Two parallel round tubes, 32 mm across with their axes 200 mm apart, form the neck of a paddock stand's handle, and this part ties them together at right angles. Twisting of the handle's legs bends the tie by about 25 Nm at each end. One of the tubes has a 4 mm air hole facing the tie; its rim reaches 6.0 mm from the tie's axis, and it must open into the tie and be hidden by it. The stand is used outdoors and is painted after joining; 10,000 ties are needed a year.

A tube suits both the bending and the air hole. I take 19 x 1.2 mm in S235: its section modulus is 281 mm³, so 25 Nm gives 89 MPa. The bore's radius of 8.3 mm clears the air hole's rim by about 2 mm, so the hole stays open and out of sight.

The tube is sawn, then both ends are coped with a cutter of the neighbours' 32 mm diameter. The copes' axes are 200 mm apart, so the ends wrap the tubes closely enough for a MIG fillet all round. The shortest length left between them is 168 mm. The part is symmetrical, so it can't go into the welding jig the wrong way round.

The model, in CadQuery:

```python
"""Crossbar."""

import cadquery as cq

TUBE_D = 32
STRUT_D = 19  # the crossbar's outside
STRUT_WALL = 1.2
LOOP_R = 100

crossbar = (
    cq.Workplane("YZ")
    .circle(STRUT_D / 2)
    .circle(STRUT_D / 2 - STRUT_WALL)
    .extrude(LOOP_R, both=True)
)

# copes
copes = (
    cq.Workplane("XY")
    .pushPoints([(-LOOP_R, 0), (LOOP_R, 0)])
    .circle(TUBE_D / 2)
    .extrude(TUBE_D / 2, both=True)
)

result = crossbar.cut(copes)
```
